Everything on an exoskeleton's back hangs on this plate, of which 100 a year are needed; positions are x from the wearer's middle and y up from his hip axis, with soft pads glued to the front. Behind it sit a pelvis beam (M5 at x = ±55 and ±121, y = 18 and 52), an electronics case (M4 at x = ±64, y = 145, 395 and 506), its lid (M4 at x = 0 and ±60, y = 99 and 531) and four handle pillars (M5 at x = ±68, y = 176 and 360), while in front come shoulder straps (M4 at ±58, 547 and ±139, 108) and corset ribs, clamped by M4 screws at ±76, 488 and by pairs 16 mm apart at y = 82 that start at x = ±92 and slide 40 mm outward. A helper may pull up with 600 N on a grip 111 mm behind the plate, the trunk leans forward on the ribs with 600 N, and mass matters.

A flat plate can take all these fixings in one piece. I laser cut it from 4.76 mm 7075-T6, which needs no tooling at 100 a year, and drill the countersunk and tapped holes afterwards in a jig.

It is 316 mm wide at the bottom, where the beam and the rib slides need the width, and 168 mm above. The M5 screws for beam and pillars enter from the front with countersunk heads, so nothing stands out under the pads. The M4 holes are tapped, and 4.76 mm gives nearly seven threads.

The lower ribs get a 5 mm slot on each side, 56 mm between its end centres: 16 mm for the pair of screws and 40 mm of travel. Seven windows with 15 mm corners take out mass between the rows of fixings. Two 10 mm eyes at the top let the machine hang on hooks.

The model, in build123d:

```python
"""Back plate."""

from collections import namedtuple
from math import copysign, cos, radians, sin, tan
from build123d import *

CLEAR = {2: 2.4, 2.5: 2.9, 3: 3.4, 4: 4.5, 5: 5.5, 6: 6.6, 8: 9}
SINK = 2.24  # ISO 10642 head over thread diameter
Guide = namedtuple("Guide", "size face back rail_height width length holes sunk screw kn grams_a_mm grams")
GUIDE_12 = Guide(12, face=10, back=23, rail_height=8, width=27, length=45.4, holes=(20, 20), sunk=4, screw=4, kn=3.72, grams_a_mm=0.65, grams=54)
Drive = namedtuple("Drive", "name tilt offset base link bow crank travel speed guide rail rail_screws pocket screws dowels cover_screws")
HIP = Drive("Hip", tilt=13, offset=30, base=108, link=47, bow=0, crank=74, travel=(-20, 135), speed=150, guide=GUIDE_12, rail=(-33, 97), rail_screws=(-20.5, 4.5, 79.5),
            pocket=[(21.5, -34), (53, -34), (53, 99), (21.5, 99)], screws=[(59, -8), (67, 103), (0, 104), (0, 52)], dowels=[(62, 17), (2, 85)], cover_screws=[(12, 62), (68, 61)])
ARM_CENTRE = (64, 50.5)
BACK_X, BACK_T = -105, 4.76
BACK_HALF = [(120, -14, 20), (158, 0, 8), (158, 118, 10), (84, 156, 40), (84, 578, 14), (30, 578, 10), (22, 556, 6)]
BACK_WINDOWS = [(0, 141, 92, 66), (0, 226, 96, 80), (0, 322, 96, 88), (0, 450, 100, 142), (0, 28, 90, 56), (-88, 28, 46, 52), (88, 28, 46, 52)]
BEAM_Y = ARM_CENTRE[1] * cos(radians(HIP.tilt)) - ARM_CENTRE[0] * sin(radians(HIP.tilt))
BEAM_SCREWS = [(x, BEAM_Y + y) for x in (-121, -55, 55, 121) for y in (-17, 17)]
CASE_Y = (112, 518)
PILLAR_X = 68
CASE_SCREWS = [(x, y) for x in (-64, 64) for y in (145, 395, 506)]
LID_SCREWS = [(x, y) for x in (-60, 0, 60) for y in (CASE_Y[0] - 13, CASE_Y[1] + 13)]
HANDLE_X = 50
HANDLE_Y = (176, 360)
HANDLE_FEET, PILLARS = [[(side * x, y) for side in (-1, 1) for y in HANDLE_Y] for x in (HANDLE_X, PILLAR_X)]
RIB_TRAVEL = 40
FOOT_SLIDE_Z = 82
FOOT_SLIDE_SCREWS = (92, 108)
HEAD_SLIDE_SCREW = (76, 488)
Run = namedtuple("Run", "length edges", defaults=[None])  # edges: where its right and left edge have got to
Turn = namedtuple("Turn", "angle radius edges", defaults=[None])  # in its own plane, to the left
Roll = namedtuple("Roll", "angle radius edges skew", defaults=[None, 0])  # out of its plane, upward, on that inner radius; skew winds it as a helix
Strip = namedtuple("Strip", "width thickness steps")
WEB_T = 2
SHOULDER_Y, SHOULDER_Z, SHOULDER_X, SHOULDER_SPLAY, SHOULDER_R, SHOULDER_T = 58, 562, -74, 18, 91, 5
FLANK_SLOPE, FLANK_R = 38, 37  # the strap winds down round the chest, until it faces outboard
SHOULDER = Strip(52, SHOULDER_T, [Run(46), Roll(-90, SHOULDER_R), Run(28), Turn(FLANK_SLOPE, 50), Run(34), Roll(SHOULDER_SPLAY - 90, FLANK_R, skew=90 - FLANK_SLOPE), Run(44)])
HANGER = Strip(25, WEB_T, [Run(26), Roll(-90, 4), Run(34)])
HANGER_HOLE = 10
SIDE_HANGER_Z = 108


def both_sides(half):
    return [*half, *[(-p[0], *p[1:]) for p in reversed(half)]]


def rounded_path(corners, radii, closed):
    """Lines through the corners, joined by arcs of those radii."""
    ends, edges = [], []
    for k, (corner, radius) in enumerate(zip(corners, radii)):
        if not radius:
            ends.append((corner, None, corner))
            continue
        back, on = (corners[k - 1] - corner).normalized(), (corners[(k + 1) % len(corners)] - corner).normalized()
        half = radians(back.get_angle(on)) / 2
        crown = corner + (back + on).normalized() * (radius / sin(half) - radius)
        ends.append((corner + back * (radius / tan(half)), crown, corner + on * (radius / tan(half))))
    for k, (first, crown, last) in enumerate(ends):
        if crown is not None:
            edges.append(Edge.make_three_point_arc(first, crown, last))
        following = ends[(k + 1) % len(ends)][0]
        if (closed or k + 1 < len(ends)) and (following - last).length > 1e-6:
            edges.append(Edge.make_line(last, following))
    return edges


def outline(points):
    """A face within corners (x, y) or (x, y, radius)."""
    area = sum(a[0] * b[1] - a[1] * b[0] for a, b in zip(points, [*points[1:], points[0]]))
    points = points if area > 0 else points[::-1]
    return Face(Wire(rounded_path([Vector(p[0], p[1]) for p in points], [p[2] if len(p) > 2 else 0 for p in points], True)))


class Outline(BaseSketchObject):
    """A polygon with rounded corners."""

    def __init__(self, points, mode=Mode.ADD):
        super().__init__(outline(points), mode=mode)


def drill(mouths, way, d, depth, lead=0.0, head=None, far_lead=0.0):
    """Holes from those points along way. lead: a chamfer or countersink at the mouth; head: (diameter, depth) of a wider first step."""
    r = d / 2
    first = head[0] / 2 if head else r
    profile = [(0, 0), *([(first + lead, 0), (first, lead)] if lead else [(first, 0)])]
    if head:
        profile += [(first, head[1]), (r, head[1])]
    profile += [*([(r, depth - far_lead), (r + far_lead, depth)] if far_lead else [(r, depth)]), (0, depth)]
    cutter = Solid.revolve(Plane.XZ * outline(profile), 360, Axis.Z)
    add([Plane(origin=mouth, z_dir=way).location * cutter for mouth in mouths], mode=Mode.SUBTRACT)


def countersink(mouths, way, d, depth):
    drill(mouths, way, CLEAR[d], depth, lead=(SINK * d - CLEAR[d]) / 2)


def at_z(z, spots):
    return [(x, y, z) for x, y in spots]


X, Y, Z = Vector(1, 0, 0), Vector(0, 1, 0), Vector(0, 0, 1)


def frame(origin, x_dir, z_dir):
    return Plane(origin=origin, x_dir=x_dir, z_dir=z_dir).location


def advance(step, thickness, share=1.0):
    """The move along one step of a strip, or along a share of it."""
    if isinstance(step, Run):
        return Pos(step.length * share, 0, 0)
    if isinstance(step, Turn):
        centre, move = Pos(0, copysign(step.radius, step.angle), 0), Rot(0, 0, step.angle * share)
    else:
        centre = Pos(0, 0, step.radius + thickness if step.angle > 0 else -step.radius) * Rot(0, 0, step.skew)
        move = Pos(0, slant_of(step) * radians(abs(step.angle)) * (step.radius + thickness / 2) * share, 0) * Rot(0, -step.angle * share, 0)
    return centre * move * centre.inverse()


def slant_of(step):
    return -tan(radians(getattr(step, "skew", 0)))


def stations(strip):
    """Where each step of a strip begins, and where the last one ends."""
    places = [Location()]
    for step in strip.steps:
        places.append(places[-1] * advance(step, strip.thickness))
    return places


def point(place, local=(0, 0, 0)):
    return (place * Pos(*local)).position


def shoulder_place(side):
    return Pos(SHOULDER_X, side * SHOULDER_Y, SHOULDER_Z) * Rot(0, 0, side * SHOULDER_SPLAY)


STRAP_END = point(shoulder_place(1) * stations(SHOULDER)[-1], (-26, 0, SHOULDER_T))  # where the side webbing is buckled on


def hanger_places(side):
    """The two tabs on the back plate that a shoulder strap hangs between."""
    reach, x = point(stations(HANGER)[-1]).X, BACK_X + BACK_T + WEB_T
    return [frame((x, side * SHOULDER_Y, SHOULDER_Z + SHOULDER_T - reach), Z, -X), frame((x, side * (STRAP_END.Y - WEB_T - reach), SIDE_HANGER_Z), Y * side, -X)]


HANGER_SCREWS = [tuple(point(place, X * HANGER_HOLE))[1:] for side in (-1, 1) for place in hanger_places(side)]

with BuildPart() as part:
    with BuildSketch():
        Outline(both_sides(BACK_HALF))
        for x, y, width, height in BACK_WINDOWS:
            with Locations((x, y)):
                RectangleRounded(width, height, 15, mode=Mode.SUBTRACT)
        with Locations((-37, 565), (37, 565)):  # eyes to hang it by
            Circle(5, mode=Mode.SUBTRACT)
        near, far = FOOT_SLIDE_SCREWS[0], FOOT_SLIDE_SCREWS[1] + RIB_TRAVEL
        with Locations(*both_sides([((near + far) / 2, FOOT_SLIDE_Z)])):
            SlotCenterToCenter(far - near, 5, mode=Mode.SUBTRACT)
    extrude(amount=BACK_T)
    countersink(at_z(0, BEAM_SCREWS + PILLARS), Z, 5, BACK_T)
    drill(at_z(0, CASE_SCREWS + LID_SCREWS + HANGER_SCREWS + both_sides([HEAD_SLIDE_SCREW])), Z, 4, BACK_T)

result = part.part
```
